On each side of a mobile robot a wheeled beam rocks between -2° and +3° about this part, which carries 2 kN across its axis, bumps included; 200 are needed a year. Measured along the axis from the middle of the beam's hub, two bronze bushes of 16 mm bore and 16 mm length are centred 28 mm to either side, and two fixed steel cheeks, 12 mm thick with 16 mm bores, begin at 36.5 mm. The outer cheek has an M5 tapped hole from above into its bore, and the part goes in from outside through a 28 mm hole in a wall 13.5 mm beyond that cheek, where road dust reaches it.

The small rocking angle never spreads a lubricant well, so the surface matters more than the strength. I turn the pin from 42CrMo4, induction-harden it where the bushes run, and grind it to 15.96 mm, 0.04 mm under the bores.

Each side carries 1 kN at a lever of 14.5 mm from bush to cheek. That is 14.5 N m, or about 36 MPa in the shank. The bushes see 1,000 / (16 x 16) = 4 MPa.

A head of 22 x 4 mm stops the pin at the outer cheek and passes the 28 mm hole. At the far end a groove for a standard circlip begins 97.8 mm under the head. The cheeks measure 97 mm over all, so the clip goes on with 0.8 mm of play and carries none of the load. A set screw in the cheek's M5 hole keeps the pin from turning, so that wear stays in the bushes. A 1 mm chamfer leads the tip through four bores.

The part in CadQuery (millimetres):

```python
"""Pivot pin. Its origin lies under the head, at the outer cheek's outer face, 48.5 from the middle of the beam's hub; the shank runs inward along -z."""

import cadquery as cq

LEAD_IN = 0.5
ROCKER_T = 12
BOSS_L = 66
PIVOT_PLAY = 1
PIN_D, PIN_FIT, PIN_HEAD_D, PIN_HEAD_H, PIN_TIP = 16, 0.04, 22, 4, 5
BUSH_FLANGE_T = 3
CHEEK_GAP = BOSS_L + 2 * BUSH_FLANGE_T + PIVOT_PLAY
PIN_GRIP = CHEEK_GAP + 2 * ROCKER_T + 0.8

CLIP_16 = (15.2, 1.1, 1, 21)  # DIN 471: groove diameter and width, clip's thickness and outside

groove = (
    cq.Workplane("XY", origin=(0, 0, -PIN_GRIP))
    .circle(PIN_HEAD_D / 2)
    .circle(CLIP_16[0] / 2)
    .extrude(-CLIP_16[1])
)

pin = (
    cq.Workplane("XY")
    .circle(PIN_HEAD_D / 2)
    .extrude(PIN_HEAD_H)
    .union(cq.Workplane("XY").circle((PIN_D - PIN_FIT) / 2).extrude(-(PIN_GRIP + PIN_TIP)))
    .faces(">Z or <Z")
    .edges()
    .chamfer(2 * LEAD_IN)
    .cut(groove)
)

result = pin
```
